- A mower deck hangs on levers that turn about two cross axes in the chassis. This part is the fixed axis of one of them.
- It spans the chassis between two 3 mm side plates, 414 mm apart inside, each with a 13 mm hole on the axis.
- Two plain plastic bushes with a 20 mm bore turn on it. Their middles are 12 mm from the plates.
- Worst load: 3.4 kN on each bush, square to the axis, when the machine drives the lowered deck against a stump. Motion is slow, through 36°.
- The bushes sit in a tube that fills the space between the plates, so nothing can be reached there after assembly.
- Wet grass and dust get in.
- Yearly need: 600.

Each bush loads the axle close to a plate: 3.4 kN x 12 mm = 41 N m. A solid 20 mm bar carries this easily, even where a tapped M12 hole weakens it: 41,000 / 684 = 60 MPa.

Bright S235 bar already has the size and surface the bushes need, so the lathe only faces, drills and taps it. Zinc plating keeps rust off the running surface.

An M12 bolt enters each end from outside through the plate's 13 mm hole. Nothing has to be reached inside, and the lever tube, with its bushes on the axle, can be brought in complete. The threads are 26 mm deep, more than an M12 x 25 bolt needs.

The bar is 413.6 mm long, 0.4 mm less than the gap. It slips in between the plates, and the bolts then draw them onto its ends, so that it also ties the chassis together.

The model, in FreeCAD:

```python
"""Lift axle."""

import FreeCAD as App
import Part
from FreeCAD import Vector

UP = Vector(0, 0, 1)
DOWN = Vector(0, 0, -1)
SLIP_IN = 0.4  # what an axle lacks of the room between two cheeks
PLATE = 3
HALF_W = 210
INNER_W = HALF_W - PLATE
AXLE_THREAD = 24
LIFT_AXLE_D = 20
LIFT_AXLE_L = 2 * INNER_W - SLIP_IN


def turned(points):
    """A half section, as (radius, z), revolved about Z."""
    corners = [Vector(r, 0, z) for r, z in points]
    section = Part.Face(Part.makePolygon(corners + corners[:1]))
    return section.revolve(Vector(0, 0, 0), UP, 360)


def shaft(d, length, lead=0.5):
    """A shaft from z = 0, with chamfered ends."""
    r = d / 2
    return turned([(0, 0), (r - lead, 0), (r, lead), (r, length - lead), (r - lead, length), (0, length)])


axle = shaft(LIFT_AXLE_D, LIFT_AXLE_L)
for end, inward in ((Vector(0, 0, LIFT_AXLE_L), DOWN), (Vector(0, 0, 0), UP)):
    axle = axle.cut(Part.makeCylinder(6, AXLE_THREAD + 2, end, inward))  # M12
    axle = axle.cut(Part.makeCylinder(5.1, AXLE_THREAD + 7, end, inward))

result = axle
Part.show(result)
```
